A drone lands on two skids. Each has a middle piece that belongs to the leg, and you design the rear end that continues it. One design has to serve left and right.

Measure aft from the joint face and up from the ground line. At the joint the leg's section is 18 wide and 48 high, with well-rounded edges. Leg and skid lean 13°, with their tops inboard, and heights are measured along that lean. A 12 mm carbon tube comes out of the leg at the joint face, its axis 12 up, and reaches 260 aft. It ties the two pieces together.

A level landing at 3 g puts about 195 N on your part, spread along its underside and somewhat heavier toward the rear, because the aircraft's balance point lies behind the skid's middle. It slides on asphalt and grass, in rain, from -10 to +40 °C. Nothing limits its length behind the tube, but weight there counts. Yearly need: 100.

The tube carries the bending: 195 N at a mean lever of about 143 mm is 28 N m, or about 320 MPa in a tube with a 1 mm wall. The plastic has to spread the load and wear, so sintered PA12 does, hollow with 2.5 mm walls.

Two solid places grip the tube, 10 mm long at the joint and 20 mm long at the tube's end, in a 12.3 mm bore that leaves room for glue. The bore and an 8 mm hole in the joint's face let the powder out.

The part is about 320 mm long. It tapers from 48 mm high to a rounded tip, and the underside turns up behind 273 mm so that it does not dig in. Along most of the underside only the 2.5 mm wall is there to wear; at the two grips about 6 mm lies under the tube. The section is the same on both flanks, so one part fits either side.

CAD program (FreeCAD, mm):

```python
"""Skid tail. It is built upright: X runs aft from the nose, with the joint face at X = 430, and Z up from the ground line. A station s is a distance aft of the nose, so X = s.
"""

import math
import FreeCAD as App
import Part
from FreeCAD import Vector

GLUE = 0.15
LEG_T, LEG_WALL = 18, 2.5
LEG = [(323, 0, 0), (716, 0, 70), (784, 27, 9.5), (323, 54, 0)]  # s, height along the leg, corner radius; the first and last lie ahead of the joint
SKID_JOINT, SKID_TUBE = 430, (12, 60, 690)


def slab(x, y, z):
    """A box between pairs of coordinates."""
    return Part.makeBox(x[1] - x[0], y[1] - y[0], z[1] - z[0], Vector(x[0], y[0], z[0]))


def rod(first, last, high, d):
    """A cylinder along the skid, between two stations."""
    return Part.makeCylinder(d / 2, last - first, Vector(first, 0, high), Vector(1, 0, 0))


def corner_arc(before, corner, after, radius, depth):
    """Start, middle and end of a rounded corner, moved inwards by depth."""
    u = (before - corner).normalize()
    v = (after - corner).normalize()
    half = u.getAngle(v) / 2
    inwards = (u + v).normalize()
    centre = corner + inwards * (radius / math.sin(half))
    reach = radius / math.tan(half)
    points = (corner + u * reach, centre - inwards * radius, corner + v * reach)
    return [centre + (p - centre) * ((radius - depth) / radius) for p in points]


def leg_solid(depth):
    y = LEG_T / 2 - depth
    a, b, c, d = [Vector(s, -y, high) for s, high, radius in LEG]
    heel = corner_arc(a, b, c, LEG[1][2], depth)
    tip = corner_arc(b, c, d, LEG[2][2], depth)
    along = d - c
    low = a + Vector(0, 0, depth)
    high = d + Vector(-along.z, 0, along.x).normalize() * depth
    outline = Part.Wire([
        Part.LineSegment(low, heel[0]).toShape(),
        Part.Arc(*heel).toShape(),
        Part.LineSegment(heel[2], tip[0]).toShape(),
        Part.Arc(*tip).toShape(),
        Part.LineSegment(tip[2], high).toShape(),
        Part.LineSegment(high, low).toShape(),
    ])
    solid = Part.Face(outline).extrude(Vector(0, 2 * y, 0))
    # both sides' outlines, without the front end
    edges = [e for e in solid.Edges
             if abs(abs(e.CenterOfMass.y) - y) < 1e-4 and e.CenterOfMass.x > LEG[0][0] + 10]
    return solid.makeFillet(y - 0.5, edges)


def skid_tube_way(grow):
    d, first, last = SKID_TUBE
    return rod(first, last, d, d + 2 * grow)


room = leg_solid(LEG_WALL)
for s in (SKID_JOINT, 680):
    room = room.cut(slab((s - 10, s + 10), (-12, 12), (-5, 100)))

leg = leg_solid(0).cut(room)
leg = leg.cut(skid_tube_way(GLUE))
leg = leg.cut(rod(SKID_JOINT - 12, SKID_JOINT + 12, 30, 8))

result = leg.common(slab((SKID_JOINT, 800), (-20, 20), (-5, 110)))
Part.show(result)
```
